Dirt and water from a robot's drive wheel and rear caster must stay away from the electronics above, which begin 195 mm over the ground. The part covers an opening in the floor plate, whose top is at 106 mm; the opening runs from 89 mm ahead of the wheel's axle to 269 mm behind it. Inside it a 165 mm tyre on an axle 82.5 mm high rises 9 mm in use, and a fixed spring bracket 52 mm ahead of the axle is 182 mm high. A 5 mm brake cable leaves rearward at a height of 138 mm, 47.5 mm out from the frame rail. Between that rail and the light on the outer shell there are 99 mm. Yearly need: 1,000.

This cover carries no load, so 1.5 mm DC01 is enough, and it welds to the steel floor. One laser-cut strip, 95 mm wide, is folded into front wall, roof and rear wall; the sides stay open for separate cheeks.

The spring bracket sets the height. The front roof is at 186 mm, its underside 2.5 mm over the bracket and its top 9 mm under the electronics. The raised tyre reaches 174 mm and passes below. Over the wheel's rear the roof slopes down at 45 degrees to 153 mm, which still clears the brake cable.

The outer faces of both end walls stand 4 mm beyond the floor's opening, so the edges rest on plate and can be welded there. The rear wall has a 10 mm hole at the cable's height, sized for a grommet that seals round the 5 mm sheath.

The model, in CadQuery:

```python
"""Wheel housing. z = 0 is the ground; y runs rearward from a point 20 mm ahead of the wheel's axle; x = 0 is the middle of the strip, 47.5 mm out from the frame rail.
SILL_X and HOUSING_X count from the robot's middle, and serve here only for the strip's width."""

import math

import cadquery as cq

FLOOR_Z = 102
FLOOR_T = 4
FLOOR_TOP = FLOOR_Z + FLOOR_T
TUBE = 30
SILL_X = 105
WELL_YS = (-69, 289)
HOUSING_T, HOUSING_X, HOUSING_LAND = 1.5, (SILL_X + TUBE / 2, 215), 4
ARCH_Z = 186
ARCH_Y = 110
HOUSING_Z = 153
SHEATH_HOLE = 10
SHEATH_Z = 138


def fillet_corners(body, points, r):
    """Rounds the edges along x that pass through the given (y, z) points."""
    edges = [body.edges("|X").edges(cq.selectors.NearestToPointSelector((0, y, z))).val() for y, z in points]
    return body.newObject(edges).fillet(r)


HOUSING_YS = (WELL_YS[0] - HOUSING_LAND, WELL_YS[1] + HOUSING_LAND)
HOUSING_LINE = [(HOUSING_YS[1], FLOOR_TOP), (HOUSING_YS[1], HOUSING_Z), (ARCH_Y, HOUSING_Z), (ARCH_Y - ARCH_Z + HOUSING_Z, ARCH_Z), (HOUSING_YS[0], ARCH_Z), (HOUSING_YS[0], FLOOR_TOP)]

front, rear = HOUSING_YS
# the sheet's inner face; the slope is at 45 degrees, so its corners shift by t * tan(22.5)
shift = HOUSING_T * math.tan(math.radians(22.5))
inner_line = [
    (rear - HOUSING_T, FLOOR_TOP),
    (rear - HOUSING_T, HOUSING_Z - HOUSING_T),
    (ARCH_Y - shift, HOUSING_Z - HOUSING_T),
    (ARCH_Y - ARCH_Z + HOUSING_Z - shift, ARCH_Z - HOUSING_T),
    (front + HOUSING_T, ARCH_Z - HOUSING_T),
    (front + HOUSING_T, FLOOR_TOP),
]

housing = (
    cq.Workplane("YZ")
    .polyline(HOUSING_LINE + inner_line[::-1])
    .close()
    .extrude((HOUSING_X[1] - HOUSING_X[0]) / 2, both=True)
)

# bent at one thickness of inside radius
housing = fillet_corners(housing, [HOUSING_LINE[1], inner_line[2], HOUSING_LINE[3], HOUSING_LINE[4]], 2 * HOUSING_T)
housing = fillet_corners(housing, [inner_line[1], HOUSING_LINE[2], inner_line[3], inner_line[4]], HOUSING_T)

sheath_hole = (
    cq.Workplane("ZX", origin=(0, rear - HOUSING_T, SHEATH_Z))
    .circle(SHEATH_HOLE / 2)
    .extrude(HOUSING_T)
)

result = housing.cut(sheath_hole)
```
